- First link of a wafer robot's arm, 178 mm from shoulder to elbow; it houses the elbow's belt. 300 a year, no money for moulds.
- Heights are from its underside. The forearm's lowest point passes at 37.5 mm; a 3 mm lid closes the link.
- Shoulder: a fixed neck, 60 mm across, stands up through it. Air is drawn in round the neck, through a narrow gap.
- A bridge drives the link with 54 N m at peak. It lands at 24.5 mm, out to 53 mm radius; a groove in its underside, 4 mm deep, clears the belt.
- Belt: 15 mm wide, 3.8 mm thick, from 12.5 mm up, 85 mm across at the shoulder. It is slipped down past the elbow's 56 mm neck and tensioned by an idler, with the lid on.
- Elbow post: 40 mm flange, seated at 5 mm. A 4 mm vacuum hose runs from the bridge to a barb on this flange, along the floor under belt and idler.
- Stop: a 14 mm stud, 41 mm from the shoulder's axis, reaches 5.5 mm into the underside. Travel is 135°.
- Stiffness matters: the robot may droop 0.5 mm.

With no money for a casting mould, the link is a tub milled from 6061 plate. With its lid it is 36 mm high, nearly all the room under the forearm, since depth gives stiffness.

The outline tapers from 55.5 mm radius at the shoulder to 38 mm at the elbow. The shoulder's walls are 11 mm thick, because the bridge lands on them and its M3 screws need the metal. At the elbow the inside radius is 32.5 mm. That leaves 4.5 mm beside the neck, where the 3.8 mm belt slips down.

The floor is 8.5 mm thick and 5 mm under the elbow post. In its underside a groove, 15 mm wide and 6 mm deep, runs about half round the shoulder. Urethane buffers in its ends meet the stop stud.

The neck's hole is 60.5 mm, a gap of 0.25 mm. A jack screw through the side wall pushes the idler's slide, and screws through slots in the floor lock it.

CAD program (CadQuery, mm):

```python
"""Upper arm."""

import math
import cadquery as cq

HEAD_NECK_D = 60
NECK_GAP = 0.25
REACH_RANGE = (-55, 80)  # degrees
REACH_STUD = (14, 6.5)  # head of the stop: diameter, height
REACH_STUD_R = 41
REACH_STUD_ANGLE = 180
REACH_SLOT_W = 15  # a urethane disc fills each end, and takes the rotor's 1.1 J in 2.7 mm
REACH_SLOT_DEPTH = 6
REACH_OVERRUN = 2  # degrees
LINK = 178  # between the joints of each link
ARM_ANGLE = 40
SHOULDER_R = 55.5
JOINT_R = 38
LID_T = 3
ARM_H = 36
GAP = 0.5
LID_SCREW_EDGE = 3
ARM_LID_X = (71, 150)
SHOULDER_LID_ANGLES = (118, 180, -118)
ELBOW_LID_ANGLES = (88, 0, -88)
ARM_FLOOR = 5  # under the elbow post
WELL_D = 41  # round each post's flange
WELL_CHANNEL = (33, 22)  # for its barb: length, width
HOSE_GROOVE = (70, 6, 7)  # leads the hose under belt and idler: from, aside, width
SHOULDER_ROOM_R = 44.5
JOINT_ROOM_R = 32.5  # the belt, 3.8 thick, goes down the 4.5 between this wall and the hub's neck
ARM_PAD = 8.5  # floor of the belt room
ARM_BELT_Z = 12.5
BRIDGE_TAIL_W = 24
BRIDGE_TAIL_ANGLE = 149
BRIDGE_SCREW_ANGLE = 14
BRIDGE_Z = 24.5
BRIDGE_W = 38
BRIDGE_R = 53
BRIDGE_PCD = 97
JOINT_PCD = 30
JOINT_PILOT = (12, 4)  # diameter, height
IDLER_X = 114
ARM_IDLER_Y = 9.1  # for a belt of 575
TENSIONER_T = 4
TENSIONER_W = 32
TENSIONER_Y = (-7, 22)  # from, to
TENSIONER_CORNER = 3.5
TENSIONER_TRAVEL = 3
TENSIONER_DROP = 5.5
TENSIONER_SCREW_X = 11
TENSIONER_SCREW_L = 8  # the lock screws end flush with the slide
TENSIONER_SINK_W = 8.5  # for their heads
JACK_Z = 2.3  # over the seat
PITCH = {2: 0.4, 2.5: 0.45, 3: 0.5, 4: 0.7, 5: 0.8, 6: 1, 8: 1.25}
CLEARANCE = {2: 2.4, 2.5: 2.9, 3: 3.4, 4: 4.5, 5: 5.5, 6: 6.6}
BOTH = (-1, 1)


def polar(r, angle):
    return r * math.cos(math.radians(angle)), r * math.sin(math.radians(angle))


def on_circle(pcd, angles, centre=(0, 0)):
    return [(centre[0] + x, centre[1] + y) for x, y in (polar(pcd / 2, a) for a in angles)]


def level(z):
    return cq.Workplane("XY", origin=(0, 0, z))


def drill(body, z, points, d, depth):
    return body.cut(level(z).pushPoints(points).circle(d / 2).extrude(-depth))


def tap(body, z, points, m, depth):
    """A blind thread, drilled two pitches deeper."""
    body = drill(body, z, points, m - PITCH[m], depth + 2 * PITCH[m])
    return drill(body, z, points, m, depth)


def channel(x0, x1, width, z0, z1, y=0):
    """A slot along x, between the centres of its round ends."""
    return level(z0).center((x0 + x1) / 2, y).slot2D(x1 - x0 + width, width).extrude(z1 - z0)


def wrap(r0, r1, z0, z1):
    """The block inside a line drawn round both joints."""
    angle = math.degrees(math.acos((r0 - r1) / LINK))
    (x0, y0), (x1, y1) = polar(r0, angle), polar(r1, angle)
    return (
        level(z0)
        .moveTo(x0, y0)
        .threePointArc((-r0, 0), (x0, -y0))
        .lineTo(LINK + x1, -y1)
        .threePointArc((LINK + r1, 0), (LINK + x1, y1))
        .close()
        .extrude(z1 - z0)
    )


BRIDGE_HOLES = on_circle(BRIDGE_PCD, [side * (angle + BRIDGE_SCREW_ANGLE * k) for side in BOTH for angle, steps in ((90, (-1, 0, 1)), (BRIDGE_TAIL_ANGLE, (-0.5, 0.5))) for k in steps])
JOINT_HOLES = on_circle(JOINT_PCD, (45, 135, 225, 315), (LINK, 0))
TENSIONER_HOLES = [(IDLER_X + side * TENSIONER_SCREW_X, ARM_IDLER_Y) for side in BOTH]
ARM_LID_HOLES = (on_circle(2 * (SHOULDER_R - LID_SCREW_EDGE), SHOULDER_LID_ANGLES) + on_circle(2 * (JOINT_R - LID_SCREW_EDGE), ELBOW_LID_ANGLES, (LINK, 0))
                 + [(x, side * (SHOULDER_R - LID_SCREW_EDGE - (SHOULDER_R - JOINT_R) * x / LINK)) for x in ARM_LID_X for side in BOTH])


def tensioner_slots(width, height):
    return level(0).pushPoints(TENSIONER_HOLES).slot2D(TENSIONER_TRAVEL + width, width, 90).extrude(height)


def link_tub():
    """The tub, and in its floor the well for the post at its far end."""
    top, (channel_l, channel_w) = ARM_H - LID_T, WELL_CHANNEL
    groove_x, groove_y, groove_w = HOSE_GROOVE
    tub = wrap(SHOULDER_R, JOINT_R, 0, top).cut(wrap(SHOULDER_ROOM_R, JOINT_ROOM_R, ARM_PAD, top))

    tub = drill(tub, ARM_PAD, [(LINK, 0)], WELL_D, ARM_PAD - ARM_FLOOR)
    tub = tub.cut(channel(LINK - channel_l, LINK, channel_w, ARM_FLOOR, ARM_PAD))
    tub = tub.cut(channel(groove_x, LINK, groove_w, ARM_FLOOR, ARM_PAD, -groove_y))
    tub = drill(tub, ARM_FLOOR, [(LINK, 0)], JOINT_PILOT[0], ARM_FLOOR)
    tub = drill(tub, ARM_FLOOR, JOINT_HOLES, CLEARANCE[4], ARM_FLOOR)

    seat_z, (near, far) = ARM_BELT_Z - TENSIONER_DROP, TENSIONER_Y
    seat = (
        level(seat_z)
        .center(IDLER_X, ARM_IDLER_Y + (near + far) / 2)
        .rect(TENSIONER_W + GAP, far - near + TENSIONER_TRAVEL)
        .extrude(ARM_PAD - seat_z)
        .edges("|Z")
        .fillet(TENSIONER_CORNER)
    )
    tub = tub.cut(seat)
    tub = tub.cut(tensioner_slots(CLEARANCE[4], ARM_PAD))
    tub = tub.cut(tensioner_slots(TENSIONER_SINK_W, seat_z + TENSIONER_T - TENSIONER_SCREW_L))

    flank = SHOULDER_R - (SHOULDER_R - JOINT_R) * IDLER_X / LINK
    jack_hole = cq.Workplane("XZ", origin=(IDLER_X, flank + GAP, seat_z + JACK_Z)).circle(4 / 2).extrude(JOINT_R / 2)
    return tap(tub.cut(jack_hole), top, ARM_LID_HOLES, 2, 6)


def bridge_pocket(play):
    """Two wide legs across the arm carry its torque, and two tails its droop."""
    height = ARM_H - BRIDGE_Z
    pocket = level(BRIDGE_Z).rect(BRIDGE_W + play, 2 * SHOULDER_R).extrude(height)
    for side in BOTH:
        tail = level(BRIDGE_Z).center(SHOULDER_R / 2, 0).rect(SHOULDER_R, BRIDGE_TAIL_W + play).extrude(height)
        pocket = pocket.union(tail.rotate((0, 0, 0), (0, 0, 1), side * BRIDGE_TAIL_ANGLE))
    return (
        pocket.intersect(level(BRIDGE_Z).circle(BRIDGE_R).extrude(height))
        .edges("|Z")
        .filter(lambda e: math.hypot(e.Center().x, e.Center().y) > BRIDGE_R - 1)
        .fillet(4 - play)
    )


REACH_SLOT_SPARE = REACH_OVERRUN + 2 * math.degrees(math.asin((REACH_STUD[0] + REACH_SLOT_W) / (4 * REACH_STUD_R)))
REACH_SLOT_ENDS = [REACH_STUD_ANGLE - ARM_ANGLE + end + side * REACH_SLOT_SPARE for side, end in zip(BOTH, REACH_RANGE)]

arm = link_tub()
arm = drill(arm, ARM_H, [(0, 0)], HEAD_NECK_D + 2 * NECK_GAP, ARM_H)
arm = arm.cut(bridge_pocket(GAP))
arm = tap(arm, BRIDGE_Z, BRIDGE_HOLES, 3, 8)

# the buffers in the ends of this groove meet the reach stud
start, end = REACH_SLOT_ENDS
middle = (start + end) / 2
inner, outer = REACH_STUD_R - REACH_SLOT_W / 2, REACH_STUD_R + REACH_SLOT_W / 2
reach_slot = (
    cq.Workplane("XY")
    .moveTo(*polar(outer, start))
    .threePointArc(polar(outer, middle), polar(outer, end))
    .tangentArcPoint(polar(inner, end), relative=False)
    .threePointArc(polar(inner, middle), polar(inner, start))
    .tangentArcPoint(polar(outer, start), relative=False)
    .close()
    .extrude(REACH_SLOT_DEPTH)
)
arm = arm.cut(reach_slot)

result = arm
```
